- This part is the roof of a small ducted quadcopter and carries its battery.
- Datum: centreline, midway between the motor rows, nose towards -y, sizes in mm.
- It rests on three 4 mm posts with M2 threads, at (±10.5, -48) and (0, 34.5).
- The battery weighs up to 45 g, with its weight near y = 5. A 15 mm strap holds it. In a fall it pushes down with 44 N, or with 70 N if the craft lands upside down on it.
- Duct lips of 29.8 radius stand around (±41.5, -30.6) and (±35, 30.6), just below the plate. Their air intake must stay open.
- A tilting lens needs free space within 5 mm of the centreline, forward of y = -44.
- The underside must close a cable groove at x = -3.4 to -2.4, y = 14.2 to 19.4.
- Aerials stand close by; mass and cost should be low.
- Yearly need: 3,000.

The ducts hem in the outline: 20 mm wide between the front lips, and a tail that tapers from 7.8 to about 5.5 mm between the rear lips. It still covers the cable groove. Two horns reach the front posts, and the notch between them leaves the lens free.

Routed glass-epoxy, 1.6 mm thick, is cheap and does not shade the aerials. The weakest section is the start of the tail. The rear post carries 0.64 of the battery's load at a lever of 24.3 mm, so 70 N gives 70 x 15.6 / (7.8 x 1.6² / 6) = 328 MPa, against about 400 for the laminate.

Two slots, 15.7 mm long, pass the strap. The strips outside them are only 1.2 to 1.3 mm wide, which makes them a weak spot. Six slanted vents and two windows on the centreline take out weight.

The part in build123d (millimetres):

```python
"""Top plate."""

from build123d import *

M2_CLEAR = 2.2
TOP_T = 1.6
FRONT_POST_X, FRONT_POST_Y, REAR_POST_Y = 10.5, -48.0, 34.5
POSTS = [(FRONT_POST_X, FRONT_POST_Y), (-FRONT_POST_X, FRONT_POST_Y), (0, REAR_POST_Y)]
TOP_OUTLINE = [
    (0, -40.5, 4), (5.4, -42.4, 1.5), (8.6, -50.9, 1.2), (12, -50.9, 1.2), (14.6, -45.5, 1.2), (10.1, -38.8, 3),
    (10.1, -22, 1), (13.1, -18.5, 1.5), (10.6, 7.6, 1.5), (3.9, 10.2, 1), (2.7, 36.4, 1.2), (0, 37.5, 2.5),
]
HEX_WINDOW = [(0, -7.2, 0.8), (3.5, -5, 0.8), (2.9, 2, 0.8), (0, 3.5, 0.8)]
CHEVRON_WINDOW = [(0, -18.5, 0.8), (4.6, -15.6, 0.8), (3.7, -7.7, 0.6), (0, -10.4, 0.5)]
STRAP_SLOT = [(8.9, -13.4, 0.9), (11.3, -13.4, 0.9), (9.9, 2.3, 0.7), (8.3, 2.3, 0.7)]
VENT_X, VENT_Y, VENT_PITCH, VENT_COUNT, VENT_LENGTH, VENT_W, VENT_SLANT = 5.2, -25.5, 4.0, 3, 4.9, 1.4, 37


def rounded(corners):
    """A polygon of (x, y, radius) corners."""
    with BuildSketch() as sketch:
        Polygon(*[(x, y) for x, y, _ in corners], align=None)
        for x, y, radius in corners:
            if radius:
                fillet(sketch.vertices().sort_by_distance((x, y, 0))[0], radius)
    return sketch.sketch


def symmetric(half):
    """The whole outline from its left half."""
    return rounded(half + [(-x, y, r) for x, y, r in reversed(half) if x])


with BuildPart() as plate:
    extrude(symmetric(TOP_OUTLINE), TOP_T, dir=(0, 0, 1))
    with BuildSketch():
        add(rounded(STRAP_SLOT))
        with Locations(*[(VENT_X, VENT_Y - k * VENT_PITCH) for k in range(VENT_COUNT)]):
            SlotOverall(VENT_LENGTH, VENT_W, rotation=-VENT_SLANT)
        mirror(about=Plane.YZ)
        add(symmetric(HEX_WINDOW))
        add(symmetric(CHEVRON_WINDOW))
        with Locations(*POSTS):
            Circle(M2_CLEAR / 2)
    extrude(amount=TOP_T, dir=(0, 0, 1), mode=Mode.SUBTRACT)

result = plate.part
```
